- Job: protect the controller on a robot's back when it falls, and look tidy.
- Datum: the trunk's flat rear face, 119 mm wide; x from its middle, z up from the hip axes, depth measured rearward, in mm.
- Four M2 pillars end 40 behind the face, at x = ±37, z = 61.5 and 83.
- The controller's servo plugs reach a depth of 33, and their leads need 5 more to turn.
- A 5.5 mm cable wrap from each arm enters sideways at depth 9.5, z = 70, slanting about 19° toward the trunk, and shifts a little as the arm swings. It holds two servo leads, whose plugs measure 2.5 × 7.8 mm across.
- Two thicker wraps enter from below, as do three supply leads, which hang down to about z = 20. Three leads drop in from above, close to the trunk, within x = ±25.
- A slide switch at z = 40 is worked by a fingertip from below.
- The arms swing in to x = ±73. Their shoulder brackets turn closer in, at x = ±65, and reach a depth of 9.
- Quantity: 1,000 a year. Indoor use, handled by pupils.

The pillars and plugs fix the depth, so the work lies in letting the cables in. The cover is folded from 1 mm aluminium 5052-H32, since five straight bends need no tooling of their own.

It is 120 mm wide, which leaves almost 5 mm to each shoulder bracket, and covers z = 32 to 92. The underside stays open for the two thick wraps, the supply leads and a finger on the switch, which lies about 8 mm above the hem. The sides stop 0.5 mm short of the trunk, so the cover seats on its pillars and not on its edges.

Each side has a 26 × 7 mm slot centred at z = 62 and depth 9.5. It leaves the 5.5 mm wrap room to move up and down, and 0.4 mm on each side: at a slant of 19° the wrap takes 5.5 / cos 19° + 1 × tan 19° = 6.2 mm across the slot, so the edges of a 6 mm slot would pinch it by 0.2 mm. The slots are closed, so the arm leads are threaded through them before they are plugged in. A notch 60 mm wide and 12 mm deep in the roof admits the upper leads.

The long edges are bevelled at 45°. The bevels start far enough out to leave 2 mm between the screw holes and the bends. The roof is folded last and closes over the sides with a 0.4 mm seam. The face has a V-shaped slit.

CAD program (CadQuery, mm):

```python
"""Back cover."""

import math
import cadquery as cq

SHEET = 1
BEND_R = 1
FOLD = BEND_R + SHEET  # from the outside of a square bend to where the flat begins
RELIEF = 1  # notches where bends end
CORNER_R = 1
M2_CLEAR = 2.2
COVER_HALF, COVER_GAP, SEAM_GAP = 60, 0.5, 0.4
BACK_PILLAR, BACK_BEVEL, BACK_HEM, BACK_TOP = 40, 45, 32, 92
BACK_FLAT = 41
BACK_SCREWS = [(x, z) for x in (-37, 37) for z in (61.5, 83)]
V_SLOT, V_SLOT_W = [(-30, 70), (0, 59.5), (30, 70)], 1.5
BACK_NOTCH = (60, 12)  # lets the upper leads in
SIDE_SLOT_Z, SIDE_SLOT_L = 62, 26
BACK_SLOT = (9, 7)  # from the cover's edge, wide; the slanting wrap takes 6.2


def both_sides(half):
    """The points of a right half, followed by their mirror images."""
    return half + [(-x, y) for x, y in reversed(half) if x]


def setback(angle):
    """From the sharp outer corner of a bend to where the flat begins."""
    return FOLD * math.tan(math.radians(angle / 2))


def on_bend(centre, radius, angle):
    """A point of a bend's section."""
    a = math.radians(angle)
    return (centre[0] + radius * math.cos(a), centre[1] + radius * math.sin(a))


def cover_wing(flat, bevel, depth, hem, top, slot):
    """The bevel and the slotted side at +x of a cover whose face lies on y = 0 and whose sides run to +y."""
    slope = math.tan(math.radians(bevel))
    first = (flat - setback(bevel), FOLD)
    second = (COVER_HALF - FOLD, (COVER_HALF - flat) * slope + setback(90 - bevel))
    turn = bevel - 90  # direction of the bevel's outward normal
    wing = (
        cq.Workplane("XY", origin=(0, 0, hem))
        .moveTo(first[0], 0)
        .threePointArc(on_bend(first, FOLD, (turn - 90) / 2), on_bend(first, FOLD, turn))
        .lineTo(*on_bend(second, FOLD, turn))
        .threePointArc(on_bend(second, FOLD, turn / 2), (COVER_HALF, second[1]))
        .lineTo(COVER_HALF, depth)
        .lineTo(COVER_HALF - SHEET, depth)
        .lineTo(COVER_HALF - SHEET, second[1])
        .threePointArc(on_bend(second, BEND_R, turn / 2), on_bend(second, BEND_R, turn))
        .lineTo(*on_bend(first, BEND_R, turn))
        .threePointArc(on_bend(first, BEND_R, (turn - 90) / 2), (first[0], SHEET))
        .close()
        .extrude(top - hem)
        .edges("|X").edges("<Z").fillet(3 * CORNER_R)
    )

    root = top + SEAM_GAP - BEND_R  # level with the start of the roof's bend
    a = math.radians(turn)
    facet = cq.Plane(
        origin=(*on_bend(first, FOLD, turn), hem),
        xDir=(0, 0, 1),
        normal=(-math.cos(a), -math.sin(a), 0),
    )
    relief = (
        cq.Workplane(facet)
        .polyline([
            (root - hem, -FOLD),
            (root - hem, 0),
            (top - hem, RELIEF),
            (top - hem + 1, RELIEF),
            (top - hem + 1, -FOLD),
        ])
        .close()
        .extrude(FOLD, both=True)
    )
    side_slot = (
        cq.Workplane("YZ", origin=(COVER_HALF, 0, 0))
        .pushPoints([(depth - slot[0], SIDE_SLOT_Z)])
        .slot2D(SIDE_SLOT_L, slot[1], 90)
        .extrude(-2 * SHEET)
    )
    return wing.cut(relief).cut(side_slot)


def cover_roof(flat, bevel, depth):
    """Plan of the flap that lies over the wing at +x, from its bend outward."""
    root, slope, free = flat - setback(bevel) - RELIEF, math.tan(math.radians(bevel)), FOLD + RELIEF
    return [(root, FOLD), (root, free), (flat + free / slope, free), (COVER_HALF, (COVER_HALF - flat) * slope), (COVER_HALF, depth)]


def make_back_cover():
    depth, x, z = BACK_PILLAR + SHEET - COVER_GAP, BACK_FLAT - setback(BACK_BEVEL), BACK_TOP - FOLD
    wing = cover_wing(BACK_FLAT, BACK_BEVEL, depth, BACK_HEM, BACK_TOP - SHEET - SEAM_GAP, BACK_SLOT)

    back = cq.Workplane("XZ", origin=(0, SHEET, 0))
    panel = (
        back.pushPoints([(0, (BACK_HEM + z) / 2)])
        .rect(2 * x, z - BACK_HEM)
        .extrude(SHEET)
        .cut(back.pushPoints([(s * (x - RELIEF / 2), z) for s in (-1, 1)]).circle(RELIEF / 2).extrude(SHEET))
        .cut(back.pushPoints(BACK_SCREWS).circle(M2_CLEAR / 2).extrude(SHEET))
    )
    for (x0, z0), (x1, z1) in zip(V_SLOT, V_SLOT[1:]):
        length = math.hypot(x1 - x0, z1 - z0)
        angle = math.degrees(math.atan2(z1 - z0, x1 - x0))
        panel = panel.cut(
            back.pushPoints([((x0 + x1) / 2, (z0 + z1) / 2)])
            .slot2D(length + V_SLOT_W, V_SLOT_W, angle)
            .extrude(SHEET)
        )

    centre = (FOLD, z)
    roof_bend = (
        cq.Workplane("YZ", origin=(RELIEF - x, 0, 0))
        .moveTo(0, z)
        .threePointArc(on_bend(centre, FOLD, 135), (FOLD, BACK_TOP))
        .lineTo(FOLD, BACK_TOP - SHEET)
        .threePointArc(on_bend(centre, BEND_R, 135), (SHEET, z))
        .close()
        .extrude(2 * (x - RELIEF))
    )

    notch = [(BACK_NOTCH[0] / 2, depth), (BACK_NOTCH[0] / 2, depth - BACK_NOTCH[1])]
    roof = (
        cq.Workplane("XY", origin=(0, 0, BACK_TOP - SHEET))
        .polyline(both_sides(cover_roof(BACK_FLAT, BACK_BEVEL, depth) + notch))
        .close()
        .extrude(SHEET)
        .edges("|Z")
        .filter(lambda e: e.Center().y > depth / 2)
        .fillet(CORNER_R)
    )

    return panel.union(wing).union(wing.mirror("YZ")).union(roof_bend).union(roof)


result = make_back_cover()
```
